- Encloses half the right pole of a 690 V knife switch, and guides and stops its spring drive.
- Millimetres from the rotor axis: x rearward, y up; depth d leftward from the steel bracket's face.
- Bracket: 81 high, 2 thick, front edge x −17, 5 mm holes at (−11.5, 26) and (14, −33).
- Rotor: diameter 32.7 to d 18.8, then a 22 mm jaw to d 12.1.
- Cam: radius 13.9, d 0.8 to 15.8.
- Opposed followers, 21 wide, and 16 mm springs press on it along a line whose top leans 12° rearward. Springs end 40.5 from the axis, at 345 N.
- Driver arm: 25 long, 9 wide, d 0.2 to 4.4. It swings from 28° above rearward to 52° below; stops take 25 N·m.
- Terminals: d 31.5 to 34.5.
- M4 rods at (−5, 36), (5, −36), in 8.8 sleeves to d 20.5.
- Chute cheek: d 20, holes 4.3 at (−6, 23.6), (10, 23.6).
- 30,000 yearly.

This end has live contacts on one side and an earthed, sprung mechanism on the other, so it must insulate and take load. SMC does both. All rooms open along the rotor axis, and the part is pressed that way without slides.

- **Lip:** between the two sides a 2 mm lip narrows to 23 mm. The 22 mm jaw passes; the 32.7 mm rotor cannot.
- **Chamber floor:** it is raised beside the mechanism, which leaves a 2.7 mm wall.
- **Spring nests:** 16.8 mm wide. At the 12° lean about 1.6 mm of wall remains between them and each rod hole; upright, the nests would run into the rods.
- **Arm stops:** the pocket's flanks meet the arm from about 18 to 24 mm out. The load there is 25 N·m ÷ 21 mm, or 1.2 kN.
- **Pegs:** two, 4.8 mm in diameter, locate the bracket.
- **Sockets:** 9.1 mm wide and 11.5 mm deep, they take the neighbour's rod sleeves.

The part in build123d (millimetres):

```python
"""Right housing. X and Y are the brief's; Z runs rightward from the middle of the cross wall, so d = 13.5 - z."""

from math import radians, tan
from build123d import *

PITCH = 39
THROW = 80
DRAFT = 0.5
WIDTH, DEPTH, HEIGHT, CORNER, WALL = 150, 40, 88, 4, 3
END_L = WIDTH / 2 - 1.5 * PITCH
CHAMBER_H, FLOOR_R = 58, 1
SLEEVE_R, SLEEVE_L, SLEEVE_TIE = 18.5, 9, 24
CORINGS = ((7.5, 35.5), (-7.5, -35.5))
RECESS_BACK, RECESS_SILL, LEDGE_FOOT = -15, 10, 16
BARRIER_BACK, BARRIER_FOOT, BARRIER_TOP = 36, -38, 20  # the cross walls run on behind, between the lower arcs
WINDOW_W, WINDOW_SILL = 11, -25
HATCH_W = 17  # rear opening through which the contacts are fitted
RODS = ((-5, 36), (5, -36))
ROD_HOLE = 4.5
SPIGOT_D, SPIGOT_L = 8.8, 11  # sleeves each rod through the terminal and laps the seam
RIM = 3
BRACKET_T = 2
BRACKET_H = 81
BRACKET_FRONT = -17
BRACKET_X = WIDTH / 2 - RIM
NOSE_R = 2
DOWEL_D, DOWELS = 5, ((-11.5, 26), (14, -33))  # moulded pegs locate the right bracket and its bush
BAR_T = 3
BEARING_D = 33
CHUTE_W = 24
CHUTE_T = 1
CHUTE_BACK = -14.3
CHUTE_FOOT = 14
CHUTE_PEG = 4
CHUTE_PEGS = ((-6, 23.6), (10, 23.6))
TAB_HEAD = 0.4
MECH_X, MECH_D, LIP_T = 55.4, 30, 2
MECH_L = BRACKET_X - MECH_X
TILT = -12  # the followers' line passes clear of the rods
CAM_REST = 13.5
CAM_LIFT = 4.3
JAW_D = 22
ROLLER_D = 8
FOLLOWER_W = 21
FOLLOWER_L = 12.5
SPRING_D = 16
SPRING_FITTED = 23
SPRING_SEAT = CAM_REST + ROLLER_D / 2
DRIVER_T = 4.2
STOP_ARM_L = 25
STOP_ARM_W = 9
ON_BASE = (Align.CENTER, Align.CENTER, Align.MIN)


def span(x0, y0, x1, y1):
    """The corners of a rectangle."""
    return (x0, y0), (x1, y0), (x1, y1), (x0, y1)


def profile(corners):
    """A face through corners (x, y) or (x, y, radius), counter-clockwise."""
    with BuildSketch() as face:
        Polygon(*[c[:2] for c in corners], align=None)
        for x, y, radius in (c for c in corners if len(c) == 3):
            fillet(face.vertices().sort_by_distance((x, y, 0))[0], radius)
    return face.sketch


def steel(sketch, mouth, floor, draft=DRAFT, radius=0):
    """The room that a drafted mould core leaves, from its mouth down to its floor."""
    with BuildPart() as core:
        extrude(sketch, amount=mouth - floor, taper=draft)
        if radius:
            fillet(core.edges().group_by(Axis.Z)[-1], radius)
    return core.part.mirror(Plane.XY.offset(mouth / 2))


def bores(length, rotor=True):
    """The rods' holes and the rotor's bearing, narrowest at the cross wall."""
    flare = length * tan(radians(DRAFT))
    with BuildPart() as holes:
        with Locations(*RODS):
            Cone(ROD_HOLE / 2, ROD_HOLE / 2 + flare, length, align=ON_BASE)
        if rotor:
            Cone(BEARING_D / 2, BEARING_D / 2 + 2 * flare, length, align=ON_BASE)
    return holes.part


def shell(length):
    """The outside of a housing, from the middle of its cross wall."""
    with BuildPart() as block:
        with BuildSketch():
            RectangleRounded(DEPTH, HEIGHT, CORNER)
        extrude(amount=length, taper=DRAFT)
        extrude(profile([(0, BARRIER_FOOT), (BARRIER_BACK, BARRIER_FOOT, CORNER), (BARRIER_BACK, BARRIER_TOP, CORNER), (0, BARRIER_TOP)]), amount=WALL / 2)
    return block.part


def bearing_sleeve(floor):
    """The sleeve and its ties to the side walls, rounded into the cross wall."""
    outlines = Face(Wire.make_circle(SLEEVE_R)), Face.make_rect(DEPTH - 4, SLEEVE_TIE)
    with BuildPart() as sleeve:
        for outline in outlines:
            with BuildPart():
                Box(DEPTH - 0.5, CHAMBER_H, floor, align=ON_BASE)
                extrude(Pos(0, 0, floor) * outline, amount=SLEEVE_L, taper=DRAFT)
                fillet(faces().filter_by(Plane.XY).sort_by(Axis.Z)[1].inner_wires()[0].edges(), FLOOR_R)
    return sleeve.part


def half_pole(seam, shallow=False):
    """Half a contact chamber, from the middle of the cross wall to the seam. A shallow one leaves room for the mechanism."""
    floor, seat = WALL / 2, (PITCH - CHUTE_W) / 2 - CHUTE_T - 0.2
    ledge, roof, wall = seat - TAB_HEAD - 0.1, CHAMBER_H / 2, CHUTE_BACK + 0.3
    with BuildPart() as half:
        add(shell(seam))
        with BuildSketch(mode=Mode.PRIVATE) as rooms:
            RectangleRounded(DEPTH - 2 * WALL, CHAMBER_H, 2)
            with Locations(*CORINGS):
                RectangleRounded(10, 7, 2)
        add(steel(rooms.sketch, seam, ledge if shallow else floor, radius=FLOOR_R), mode=Mode.SUBTRACT)
        add(bearing_sleeve(floor))
        with BuildSketch(Plane.XY.offset(floor)):  # ledge beside the chute
            Polygon(*span(1 - DEPTH / 2, LEDGE_FOOT, RECESS_BACK + WALL, CHAMBER_H / 2 + 1), align=None)
        extrude(amount=ledge - floor, taper=DRAFT)
        with Locations(*CHUTE_PEGS):
            Cone(3.5, 3.3, seat, align=ON_BASE)
            Cylinder(CHUTE_PEG / 2, seat + 2.5, align=ON_BASE)
        recess = profile(span(-DEPTH, RECESS_SILL, RECESS_BACK, HEIGHT))
        add(steel(recess, seam, floor), mode=Mode.SUBTRACT)
        add(steel(recess.rotate(Axis.Z, 180), seam, ledge), mode=Mode.SUBTRACT)  # vent for the lower break
        add(steel(profile([(-DEPTH, roof - CORNER), (wall + 2.5, roof - CORNER), (wall + 2.5, roof - 0.5), (wall, roof + 4), (wall, HEIGHT), (-DEPTH, HEIGHT)]),
                  seam, ledge), mode=Mode.SUBTRACT)
        for way, width in ((1, WINDOW_W), (-1, HATCH_W)):
            side = (PITCH - width) / 2
            with BuildSketch(Plane((-way * DEPTH / 2, 0, 0), x_dir=(0, way, 0), z_dir=(way, 0, 0))):
                add(profile([(WINDOW_SILL, side, 1.5), (CHUTE_FOOT, side), (CHUTE_FOOT, seam), (WINDOW_SILL - 0.2, seam)]))
            extrude(amount=WALL + 1, mode=Mode.SUBTRACT)
    return half.part


def socket_half(shallow=False):
    """The right half of a pole, which lies toward -Z."""
    seam = (PITCH - BAR_T) / 2
    with BuildPart() as half:
        add(half_pole(seam, shallow))
        with BuildSketch(mode=Mode.PRIVATE) as sockets:
            with Locations(*RODS):
                Circle(SPIGOT_D / 2 + 0.15)
        add(steel(sockets.sketch, seam, seam - SPIGOT_L - 0.5), mode=Mode.SUBTRACT)
        add(bores(seam), mode=Mode.SUBTRACT)
    return half.part.mirror(Plane.XY)


def end_half(rotor):
    """The outer side of an end housing, with a rim round the bracket."""
    with BuildPart() as half:
        add(shell(END_L))
        with BuildSketch(Plane.XY.offset(END_L)):
            with Locations((BRACKET_FRONT - 0.2, 0)):
                RectangleRounded(2 * DEPTH, BRACKET_H + 0.4, NOSE_R, align=(Align.MIN, Align.CENTER))
        extrude(amount=-RIM, mode=Mode.SUBTRACT)
        add(bores(END_L, rotor), mode=Mode.SUBTRACT)
    return half.part


def mechanism_room():
    """The cam's room with the followers' guides and the springs' nests, and the way through to the rotor."""
    guide, end = FOLLOWER_W / 2 + 0.3, CAM_REST + CAM_LIFT + FOLLOWER_L + 0.6
    nest, seat = SPRING_D / 2 + 0.4, SPRING_SEAT + SPRING_FITTED + 0.15
    floor = MECH_X - 1.5 * PITCH
    with BuildSketch() as outline:
        Circle(MECH_D / 2)
        RectangleRounded(2 * guide, 2 * end, 0.5, rotation=TILT)
        RectangleRounded(2 * nest, 2 * seat, 0.4, rotation=TILT)
    with BuildPart() as room:
        add(steel(outline.sketch, END_L, floor))
        with Locations((0, 0, floor - LIP_T)):
            Cylinder(JAW_D / 2 + 0.5, LIP_T, align=ON_BASE)
    return room.part


face = END_L - RIM
near, far = (Vector(x, STOP_ARM_W / 2 + 0.05).rotate(Axis.Z, THROW / 2) for x in (0, STOP_ARM_L + 1))
sweep = profile([(near.X, -near.Y), (far.X, -far.Y), (DEPTH, -far.Y), (DEPTH, far.Y), (far.X, far.Y), (near.X, near.Y)])
with BuildPart() as housing:
    add(socket_half(shallow=True))
    add(end_half(rotor=False))
    with Locations((0, 0, MECH_X - LIP_T - 1.5 * PITCH)):  # a lip limits the rotor's end float
        Cylinder(BEARING_D / 2 + 1, MECH_L, align=ON_BASE)
    add(mechanism_room(), mode=Mode.SUBTRACT)
    add(steel(sweep.rotate(Axis.Z, TILT), face, face - DRIVER_T - 0.6), mode=Mode.SUBTRACT)  # its flanks stop the driver's arm
    with Locations(*[(*dowel, face) for dowel in DOWELS]):
        Cylinder(DOWEL_D / 2 - 0.1, BRACKET_T, align=ON_BASE)

result = housing.part
```
